Where two flat cables leave a connector box and enter a cable chain, they need a fixed grip on the sheet-metal tray beneath. Two identical bars are to hold them; that makes 800 bars a year. Each cable consists of three 4 mm round cores side by side, and the cables are centred 8.7 mm to either side of the chain's centreline. Their mid-height must be 5.5 mm above the tray, level with the opening in the box. M3 nuts are fixed in the tray on the centreline and 17.5 mm to each side. The tray is 47 mm wide between its sides, and its bends leave a flat floor of 42 mm, centred on the chain. Along the cables there is 20.5 mm between the box's grommet and the chain's end bracket. The moving chain tugs at the cables with less than 10 N.

Each bar is 5.5 mm high, so the joint between the two lies exactly at the cables' mid-height and one part serves as both top and bottom.

Two channels, 12.4 mm wide and 1.75 mm deep, take the three cores of each cable. Face to face they leave 3.5 mm for 4 mm cores. The cores are squeezed by 0.5 mm, and the bars then meet metal to metal, which limits the squeeze.

The bar is 42 mm long across the cables and 12 mm wide along them, well inside the 20.5 mm available. Three 3.4 mm holes let M3 screws pass through both bars into the tray's nuts. The middle screw stands in the 5 mm land between the cables, so both are gripped evenly.

I mill it from 6061 flat bar. The channels run straight through, so a 10 mm cutter makes each in two passes. The edges at their ends are rounded to 0.5 mm, on the floor and both sides, because sharp ones would bite into the squeezed cores as the chain tugs.

CAD program (OpenSCAD, mm):

```openscad
// Clamp bar. Two of these, face to face, grip the ribbons.
//
// Drawn as the lower bar: z = 0 is the joint, 5.5 mm above the tray, and y = 0 is the chain's centreline.

$fn = 96;
eps = 0.01;

CLEAR_3 = 3.4;  // ISO 273 medium clearance hole

CHAIN_W = 42;
CORE_GRIPPED = 3.5;
RIBBON_Y = [-8.7, 8.7];
RIBBON_W = 12.4;
GRIP_Y = [for (k = [-1, 0, 1]) k * 17.5];
GRIP_W = 12;
GRIP_T = 5.5;
GRIP_R = 0.5;  // at the channels' ends, where sharp edges would bite into the cores

// How far a channel's wall or floor falls back, as [x, fall] along the channel
half_lip = concat(
    [for (a = [0 : 360 / $fn : 90])
        [GRIP_W / 2 - GRIP_R + GRIP_R * sin(a), GRIP_R * (1 - cos(a))]],
    [[GRIP_W / 2 + eps, GRIP_R]]
);
lip = concat(
    [for (i = [len(half_lip) - 1 : -1 : 0]) [-half_lip[i][0], half_lip[i][1]]],
    half_lip
);

// A ribbon's channel, flared at both ends: its plan crossed with its side view
module channel() {
    intersection() {
        translate([0, 0, -GRIP_T])
            linear_extrude(2 * GRIP_T)
                polygon(concat(
                    [for (p = lip) [p[0], -RIBBON_W / 2 - p[1]]],
                    [for (p = lip) [-p[0], RIBBON_W / 2 + p[1]]]
                ));
        rotate([90, 0, 0])
            linear_extrude(RIBBON_W + 4 * GRIP_R, center = true)
                polygon(concat(
                    [for (p = lip) [p[0], -CORE_GRIPPED / 2 - p[1]]],
                    [[GRIP_W / 2 + eps, eps], [-GRIP_W / 2 - eps, eps]]
                ));
    }
}

difference() {
    translate([-GRIP_W / 2, -CHAIN_W / 2, -GRIP_T])
        cube([GRIP_W, CHAIN_W, GRIP_T]);

    for (y = RIBBON_Y)
        translate([0, y, 0])
            channel();

    for (y = GRIP_Y)
        translate([0, y, -GRIP_T - eps])
            cylinder(d = CLEAR_3, h = GRIP_T + 2 * eps);
}
```
